This is the waveguide section of a three-stub tuner for 6 kW at 2.45 GHz, 20 a year, with a clear inside of 86.36 × 43.18 mm (WR340) and 239 mm between its two joint faces. An aluminium flange 10 mm thick surrounds it at each end, flush with the joint face, where the mating guide must meet this part's rim all round. Along the middle of one broad side lies an aluminium bar, 146 × 40 mm, that carries the stubs at 65, 108 and 151 mm from the lower joint face; round each stub sits a contact ring of Ø22 × 8 mm, which is held in the bar and begins flush with the guide's inner wall.

Standard WR340 tube in 6061 already has the right inside and a 2.03 mm wall, so it only has to be sawn and drilled. Milling a channel and closing it would add a long joint that the wall current has to cross.

The tube runs right through both flanges and is brazed in them, together with the stub bar. Each end is left 0.6 mm long and skimmed with its flange in one cut. The rim then lies exactly in the joint face, and the guide closes without a gap. Brazing softens 6061, and ageing alone does not harden it again. So the brazed assembly is solution-treated at 530 °C, quenched and aged, and its ends are skimmed only then, because quenching warps it a little.

Three holes go through one broad wall only, on its centre line and 43 mm apart, a quarter of the 173 mm guide wavelength. They are Ø22.5 for contact rings of Ø22. That leaves 0.25 mm all round, so the bar alone locates the rings, and a small shift in brazing does not pinch them.

CAD program (CadQuery, mm):

```python
"""Tuner tube."""

import cadquery as cq

GUIDE_A, GUIDE_B, GUIDE_WALL = 86.36, 43.18, 2.03  # WR340
FRAME_TOP = 1110
DECK_T = 5
DECK_Z = FRAME_TOP + DECK_T
BASE_DROP = 35
COAX_L = 80
TRANSITION_H = 62
TRANSITION_COVER_T = 14
TRANSITION_TOP = DECK_Z - BASE_DROP - COAX_L - TRANSITION_COVER_T
TRANSITION_Z = TRANSITION_TOP - TRANSITION_H
STUB_CONTACT = (22, 18, 8)
TUNER_Z = 685
STUB_Z = 793
STUB_PITCH = 43

STUB_HEIGHTS = [STUB_Z + k * STUB_PITCH for k in (-1, 0, 1)]

GUIDE_OUTSIDE = (GUIDE_B + 2 * GUIDE_WALL, GUIDE_A + 2 * GUIDE_WALL)


def guide_tube(end, start=0):
    outside = (
        cq.Workplane("XY", origin=(0, 0, start))
        .rect(*GUIDE_OUTSIDE)
        .extrude(end - start)
        .edges("|Z")
        .fillet(GUIDE_WALL)
    )
    inside = (
        cq.Workplane("XY", origin=(0, 0, start))
        .rect(GUIDE_B, GUIDE_A)
        .extrude(end - start)
    )
    return outside.cut(inside)


stub_bores = (
    cq.Workplane("YZ")
    .pushPoints([(0, z - TUNER_Z) for z in STUB_HEIGHTS])
    .circle((STUB_CONTACT[0] + 0.5) / 2)
    .extrude(GUIDE_B)
)

tube = guide_tube(TRANSITION_Z - TUNER_Z).cut(stub_bores)

result = tube
```
